This part holds the electronics of a UV lamp tower, upright in a closed shaft. It joins a floor and a lid into one core that is lifted out by the lid.

Datum: the shaft's axis and the floor's top.

- The lid's underside is at 1,116 mm. Floor and lid each have two M4 screws at x = ±86, y = 15.
- With everything on it, it passes a round opening of 264 mm.
- Eight lamp ballasts, 42 × 280 × 30 mm, 0.42 kg each, with M4 holes 296 mm apart.
- A line filter (52 × 56 × 30, M4 holes 68 mm apart across the web), a supply (51 × 78 × 28, M3 threads 55 mm apart in height) and a relay board (210 × 150, on eight M3 clinch standoffs).
- A fan, 120 mm square, hangs 46 mm below the lid on the axis and draws 17 l/s upward past the ballasts.
- Mains leads cross from one face to the other.
- It is part of the earth path.
- 120 a year.

Everything needs a flat face and rising air, so the carrier is one upright web with units on both faces. It is cut and bent from 1.5 mm 5052, and left bare so that its screwed joints conduct to earth.

The ballasts stand back to back in four pairs at 52 mm spacing. Each pair shares its M4 screws, and 10 mm stays open between neighbours for air.

The web is 228 mm wide. Flanges of 45 mm along both sides stiffen its 1,116 mm height for lifting. Their corners lie 122 mm from the axis, inside the opening's 132. Feet of 24 mm at both ends take clinch nuts for the floor's and lid's screws. The flanges stop 6 mm short of the ends, so that the bends don't meet in the corners.

A notch 132 mm wide and 75 mm deep clears the fan. Mains leads cross through five 18 mm grommet holes, and paired slots take cable ties.

The part in CadQuery (millimetres):

```python
"""Ballast carrier. The web lies about y = 0, and the flanges point to +y. The floor's top is at z = 88, and all heights here count from z = 0."""

import cadquery as cq

CLEAR = {3: 3.4, 4: 4.5, 5: 5.5, 8: 9}
BASE_T = 10
BASE_Z = 78
BASE_TOP = BASE_Z + BASE_T
DECK_Z = 1204
COLUMN_H = DECK_Z - BASE_TOP
CARRIER_W, CARRIER_T, CARRIER_BEND = 228, 1.5, 2
CARRIER_SIDE, CARRIER_FOOT, CARRIER_FOOT_W, CARRIER_RELIEF = 45, 24, 212, 6
CARRIER_SCREWS = [(-86, 15), (86, 15)]  # x and y, in floor and lid
FAN_NOTCH = (132, 75, 8)
GROMMET_HOLE = 18
GROMMET_Z = 575
MAINS_CROSSING = (0, 320)
BALLAST_HOLES = 296
BALLAST_X, BALLAST_Z = [-78, -26, 26, 78], 870
BALLAST_INLET = -12
FILTER_AT = (-52, 220)
FILTER_HOLES = 68
SUPPLY_AT = (58, 230)
SUPPLY_HOLES = 55
RELAY_BOARD_Z = 420
RELAY_HOLES = [(-98, -68), (0, -68), (98, -68), (-98, 2), (98, 2), (0, 38), (-52, 66), (52, 66)]
CLINCH_HOLE = 5.4
STANDOFF_HOLE = 4.2
TIE_SLOT, TIE_SLOTS = (3, 6), 8  # two slots leave a bridge for a cable tie
FEED_TIE_Z, LAMP_TIE_Z, LINK_TIES = 645, 1118, [690, 1040]
EARTH_TIE, MAINS_TIE, SUPPLY_TIE, SWITCH_TIES = (-100, 180), (-100, 320), (100, 330), [530, 800, 1070]
FUSE_LANE = 52  # the fuses' leads rise between the ballasts


def pair(distance):
    return (-distance / 2, distance / 2)


FEED_X = [x + side * BALLAST_INLET for x in BALLAST_X for side in (1, -1)]  # in line with each ballast's mains socket
CARRIER_TIES = ([(x, FEED_TIE_Z) for x in FEED_X] + [(x, LAMP_TIE_Z) for x in BALLAST_X]
                + [(x, z) for x in (-FUSE_LANE, 0, FUSE_LANE) for z in LINK_TIES] + [(0, z) for z in SWITCH_TIES] + [EARTH_TIE, MAINS_TIE, SUPPLY_TIE])
GROMMETS = [(x, GROMMET_Z) for x in FEED_X[1::2]] + [MAINS_CROSSING]


def carrier_openings():
    """Holes and tie slots of the carrier's web, by x and height."""
    return (
        cq.Workplane("XZ")
        .pushPoints(GROMMETS)
        .circle(GROMMET_HOLE / 2)
        .pushPoints([(x, BALLAST_Z + z) for x in BALLAST_X for z in pair(BALLAST_HOLES)]
                    + [(FILTER_AT[0] + x, FILTER_AT[1]) for x in pair(FILTER_HOLES)])
        .circle(CLEAR[4] / 2)
        .pushPoints([(SUPPLY_AT[0], SUPPLY_AT[1] + z) for z in pair(SUPPLY_HOLES)])
        .circle(CLEAR[3] / 2)
        .pushPoints([(x, RELAY_BOARD_Z + z) for x, z in RELAY_HOLES])
        .circle(STANDOFF_HOLE / 2)
        .pushPoints([(x + dx, z) for x, z in CARRIER_TIES for dx in pair(TIE_SLOTS)])
        .slot2D(TIE_SLOT[1], TIE_SLOT[0], 90)
        .extrude(CARRIER_T, both=True)
    )


middle, outer = BASE_TOP + COLUMN_H / 2, CARRIER_BEND + CARRIER_T


def channel(plane, width, leg, length):
    """Bent U channel, its web on the plane's x axis and its legs along y."""
    w, t = width / 2, CARRIER_T
    return (
        cq.Workplane(plane)
        .moveTo(-w, leg)
        .lineTo(-w, outer)
        .tangentArcPoint((outer - w, 0), relative=False)
        .lineTo(w - outer, 0)
        .tangentArcPoint((w, outer), relative=False)
        .lineTo(w, leg)
        .lineTo(w - t, leg)
        .lineTo(w - t, outer)
        .tangentArcPoint((w - outer, t), relative=False)
        .lineTo(outer - w, t)
        .tangentArcPoint((t - w, outer), relative=False)
        .lineTo(t - w, leg)
        .close()
        .extrude(length / 2, both=True)
    )


origin = (0, -CARRIER_T / 2, middle)
sides = channel(cq.Plane(origin, (1, 0, 0), (0, 0, 1)), CARRIER_W, CARRIER_SIDE, COLUMN_H - 2 * CARRIER_RELIEF)
feet = channel(cq.Plane(origin, (0, 0, -1), (1, 0, 0)), COLUMN_H, CARRIER_FOOT, CARRIER_FOOT_W)

fan_notch = (
    cq.Workplane("XY")
    .box(FAN_NOTCH[0], 2 * CARRIER_FOOT, 2 * FAN_NOTCH[1])
    .edges("|Y")
    .fillet(FAN_NOTCH[2])
    .translate((0, 0, DECK_Z))
)
screw_holes = (
    cq.Workplane("XY", origin=(0, 0, BASE_TOP))
    .pushPoints(CARRIER_SCREWS)
    .circle(CLINCH_HOLE / 2)
    .extrude(COLUMN_H)
)

carrier = sides.union(feet).cut(fan_notch).cut(carrier_openings()).cut(screw_holes)

result = carrier
```
